The pool hose twists as the cleaner wanders. This piece joins hose to head and turns with the hose.

All heights start at the face that rests on the swivel's balls, with the hose upward:
- Hose cuff: soft plastic, 38.1 mm bore, 30 mm deep, pushed on by hand and held by friction.
- Ball ring below: 3.5 mm balls on a circle of radius 19.3 mm.
- Washer above, at 3 mm, in a nut of inner radius 22.2 mm; the nut's lip has a hole of radius 19.95 mm and ends at 8.5 mm. Between washer and lip there is 0.5 mm of end play.
- Neck below: bore radius 16.6 mm between −25 and −19.5 mm, available to steady it against the hose's bending.
- 100 N of pull from the hose; up to 16 N of suction toward the head.
- A 10 mm ball must pass. Chlorinated water, no grease.
- 30,000 a year.

It turns against balls, washer and neck with only water between them, so I choose acetal for its low friction and mould it.

The hose's seat tapers from 39.5 to 38.5 mm, with a short lead at the tip. Behind that lead it is 0.4 to 1 mm tight in the cuff, so it needs no clamp if a test confirms that it holds 100 N.

A flange of radius 21.9 mm and 2.5 mm thickness lies between balls and washer, with 0.3 mm of play in the nut. A 100 N pull shears it at 100 / (π × 39.5 × 2.5) = 0.3 MPa. Below it a pilot 25 mm long reaches into the neck, so that the hose's bending is taken at two places far apart, neck and nut lip, and not by the balls alone. The flange's thickness follows from this. The pilot, with 0.34 mm of play in the neck and 0.26 mm in the lip's hole 33 mm away, touches only at 0.6 / 33 = 0.018 rad. A flange of 3 mm, which fills the space, is too thick: balls and washer stop its tipping at 0.5 / (19.3 + 21.9) = 0.012 rad. With 2.5 mm the end play is 1 mm and the flange free up to 1 / 41.2 = 0.024 rad, so the pilot touches first. The bore is at least 29 mm.

The mould parts at the flange, so no seam crosses the hose's seat. The gate stands on a flat 0.6 mm deep in the rim, where its stub clears the nut.

The model, in build123d:

```python
"""Hose spigot. Its pilot reaches into the neck's bore, and shares the hose's bending."""

from build123d import *

CORE_SLOPE = 0.0095
SPIGOT_D, SPIGOT_TIP_D, SPIGOT_LEAD, SPIGOT_END_S = 39.5, 38.5, 3, 463
RACE_S = 404.5
BALL_D = 3.5
# The flange is 0.5 thinner than its space, so that it can tip until the pilot touches the neck
SPIGOT_FLANGE_R, SPIGOT_FLANGE_T, PILOT_R, PILOT_L, SPIGOT_WALL = 21.9, 2.5, 16.5, 25, 2
GATE_FLAT = 0.6  # on the flange's rim: the gate's stub stands on it, clear of the nut's bore
SPIGOT_S = RACE_S + BALL_D

tip, r, tip_r = SPIGOT_END_S - SPIGOT_S, SPIGOT_D / 2, SPIGOT_TIP_D / 2
pilot_r = PILOT_R - CORE_SLOPE * PILOT_L
with BuildPart() as spigot:
    with BuildSketch(Plane.XZ):
        Polygon((pilot_r - SPIGOT_WALL + 0.3, -PILOT_L), (pilot_r - 0.5, -PILOT_L), (pilot_r, 0.6 - PILOT_L), (PILOT_R, 0), (SPIGOT_FLANGE_R, 0),
                (SPIGOT_FLANGE_R - 0.05, SPIGOT_FLANGE_T), (r, SPIGOT_FLANGE_T), (tip_r, tip - SPIGOT_LEAD), (tip_r - 0.7, tip), (tip_r - SPIGOT_WALL + 0.2, tip),
                (tip_r - SPIGOT_WALL - 0.3, SPIGOT_FLANGE_T + 1), (pilot_r - SPIGOT_WALL + 0.55, 0.8), align=None)
    revolve(axis=Axis.Z)
    with Locations((SPIGOT_FLANGE_R, 0, 0)):
        Box(2 * GATE_FLAT, SPIGOT_D, 4 * SPIGOT_FLANGE_T, mode=Mode.SUBTRACT)

result = spigot.part
```
